This cross member ties the two floor rails of a small field tractor together and carries the front of its battery tray. Ten are needed a year.

Datum: the tractor's middle plane, the rails' underside, and the tray's front face.
- The rails are mild steel tube, 60 mm high, with inner faces 460 mm each side of the middle.
- Two level M8 bolts hold the tray, 200 mm each side of the middle and 38 mm up. Each runs in a 16 mm steel sleeve, 40 mm long, fixed in this part.
- Washers of about 1.6 mm fill the gap to the tray.
- The belly sheet's front edge is held from below by 4.8 mm tapping screws at the middle and 430 mm each side, 22 mm ahead of the tray.
- This part may reach at most 50 mm ahead of the tray, where a sloping panel passes.
- The loaded tray weighs 70 kg, half of it carried here; allow three times that in bumps.
- It works in rain and mud.

Three times 35 kg is 1,030 N, or 515 N at each bolt, 260 mm from the nearer rail. That bends the member with 134 Nm. A 60 × 40 × 2 tube in S235 sees about 22 MPa at the bolt holes, so it is strong enough with a thin wall.

The 60 mm depth matches the rails, which puts top and bottom flush. The 40 mm width matches the sleeves, so they end level with both faces and the bolts cannot crush the tube.

It is sawn square to 920 mm and welded between the rails. Drilling in a jig gives two 16.2 mm holes through both walls for the sleeves, and three 3.8 mm pilots through the bottom wall for the belly screws. The pilots also let hot air out while the ends are welded shut. Powder coating follows, together with the whole frame.

CAD program (FreeCAD, mm):

```python
"""Front bearer.

Places are the tractor's: x to its left from the middle plane, y rearward from the nose, z up from the ground.
The rails' underside lies at z = 204 and the tray's front face at y = 257.6.
The finished tube has its own axes: the origin is the middle of its right end, z runs along it to the left, and x is up.
"""

import FreeCAD as App
import Part
from FreeCAD import Vector

X = Vector(1, 0, 0)
Y = Vector(0, 1, 0)
TAPPING_PILOT = 3.8
SLEEVE_HOLE = 16.2
POST, RAIL_HEIGHT = 40, 60
BEARER = (RAIL_HEIGHT, POST, 2, 4)
FRAME_HALF = 500
INNER_X = FRAME_HALF - POST
FRAME_BOTTOM = 204
RAIL_Z = FRAME_BOTTOM + RAIL_HEIGHT / 2
TRAY_BOLT_X, TRAY_BOLT_Z = 200, 242
BELLY_SCREW_X = (-430, 0, 430)


def rounded_bar(depth, width, length, corner):
    """A solid bar along z, with its four long edges rounded."""
    bar = Part.makeBox(depth, width, length, Vector(-depth / 2, -width / 2, 0))
    return bar.makeFillet(corner, [e for e in bar.Edges if e.BoundBox.ZLength > length / 2])


def drill(part, holes):
    """Cuts holes (mouth, way in, diameter, depth) in the part."""
    for at, way, d, depth in holes:
        part = part.cut(Part.makeCylinder(d / 2, depth + 2, at - way, way))
    return part


depth, width, wall, corner = BEARER
length = 2 * INNER_X

# Pilot holes for the belly plate, in the underside
BELLY_HOLES = [(Vector(FRAME_BOTTOM - RAIL_Z, 0, x + INNER_X), X, TAPPING_PILOT, 5) for x in BELLY_SCREW_X]
# Sleeve holes for the tray bolts, through both side walls
TRAY_HOLES = [(Vector(TRAY_BOLT_Z - RAIL_Z, -width / 2, x + INNER_X), Y, SLEEVE_HOLE, POST) for x in (TRAY_BOLT_X, -TRAY_BOLT_X)]

tube = rounded_bar(depth, width, length, corner)
tube = tube.cut(rounded_bar(depth - 2 * wall, width - 2 * wall, length, corner - wall))

result = drill(tube, BELLY_HOLES + TRAY_HOLES)
Part.show(result)
```
